This part keeps rain and spray (IP66) off a control board on the deck of a roof-mounted light tower, and has to lift off for service. Taking the board's centre as datum, the board is 90 × 180 mm with its top 9.6 mm above the deck, and its cables, as they bend, reach about 60 mm above the deck. Nine cables leave through M12 glands, three at the front and six at the back. M6 threads in the deck lie at ±38 mm across and ±112 mm along, with 8 mm spacer sleeves on the screws. A foam gasket, 2 mm thick when squeezed, lies on the deck. Between a side wall and a cover there is 102 mm of width. Temperatures run from −40 to 55 °C, and the air inside must be able to breathe. 500 are needed a year.

At 500 a year I injection-mould a hood in ASA, which stands weather; without undercuts it needs only a simple two-part tool, in aluminium. It is 98 × 202 mm at the foot and 66 mm high, with 3° of draft and rounded corners so that it leaves the tool. The flange must be the 3 mm drawn, because the sleeves reach 5 mm below their heads and so leave the gasket its 2 mm. Vacuum forming has a cheaper tool but cannot hold that. Held 25 mm outside the flange, a sheet grows from 444 to about 790 cm² as it is drawn. On a male tool, which keeps the inside to size, the 178 cm² of the top hardly stretch, so 266 cm² of sheet must make 612 cm² of walls and flange: 6 mm thins there to about 2.6 mm. An 8 mm sheet would leave about 3.5 mm, too much for the glands, whose 8 mm threads have 3.2 mm left for the wall after washer and nut.

Width is the tight direction. The board has about 0.6 mm each side inside, and the flange reaches only 1.5 mm beyond the walls, 101 mm in all. So the fixing holes, 8.5 mm for the sleeves, go in the longer ends of the 244 mm flange. Along the sides the gasket bears on a strip only 4.5 mm wide.

The glands need flat faces: one row of three at the front and two such rows at the back, in holes cut after moulding, 21 mm apart along each row. A 3 mm hole in the top takes a membrane vent.

The model, in OpenSCAD:

```openscad
// Board box. The origin is the board's centre in plan, at the flange's underside, 2 mm above the deck; the front is -Y.

$fn = 96;
eps = 0.01;

COVER_DRAFT = 3;
BOX_W = 98;
BOX_L = 202;
BOX_H = 66;
BOX_T = 3;
BOX_FLANGE_W = 101;
BOX_FLANGE_L = 244;
BOX_SCREWS = [for (x = [38, -38], y = [112, -112]) [x, y]];
BOX_HOLE = 8.5;
// a gland for each cable, in the box's ends
GLAND_D = 12;
GLAND_X = [-21, 0, 21];
GLAND_Z = [48, 26];
VENT_D = 3;

// A rounded rectangle that narrows by the draft angle as it leaves the plane, with its top edge rounded.
// below carries the drafted sides on under the plane.
module drafted(w, h, r, depth, draft, top_r, below = 0) {
    steps = 24;
    arc_z = depth - top_r;
    arc_x = r - arc_z * tan(draft) - top_r / cos(draft);
    profile = concat(
        [[0, -below], [r + below * tan(draft), -below]],
        [for (i = [0:steps])
            let (a = draft + (90 - draft) * i / steps)
            [arc_x + top_r * cos(a), arc_z + top_r * sin(a)]],
        [[0, depth]]
    );
    hull()
        for (x = [-1, 1] * (w / 2 - r), y = [-1, 1] * (h / 2 - r))
            translate([x, y, 0])
                rotate_extrude()
                    polygon(profile);
}

module box_body(wall, below = 0) {
    drafted(BOX_W - 2 * wall, BOX_L - 2 * wall, 10 - wall, BOX_H - wall, COVER_DRAFT, 6 - wall, below);
}

// Cutters for the glands, square to the drafted end on this side (-1 or 1) in Y.
module glands(side, rows) {
    rotate([0, 0, side > 0 ? 180 : 0])
        translate([0, -BOX_L / 2, 0])
            rotate([90 - COVER_DRAFT, 0, 0])
                for (z = rows, x = GLAND_X)
                    translate([x, z, -(BOX_T + 1)])
                        cylinder(d = GLAND_D + 0.3, h = BOX_T + 2);
}

module screws() {
    for (p = BOX_SCREWS)
        translate([p[0], p[1], -eps])
            cylinder(d = BOX_HOLE, h = BOX_T + 2 * eps);
}

module vent() {
    translate([0, 0, BOX_H - BOX_T - eps])
        cylinder(d = VENT_D, h = BOX_T + 2 * eps);
}

difference() {
    union() {
        translate([-BOX_FLANGE_W / 2, -BOX_FLANGE_L / 2, 0])
            cube([BOX_FLANGE_W, BOX_FLANGE_L, BOX_T]);
        box_body(0);
    }
    box_body(BOX_T, below = eps);
    screws();
    glands(-1, [GLAND_Z[0]]);
    glands(1, GLAND_Z);
    vent();
}
```
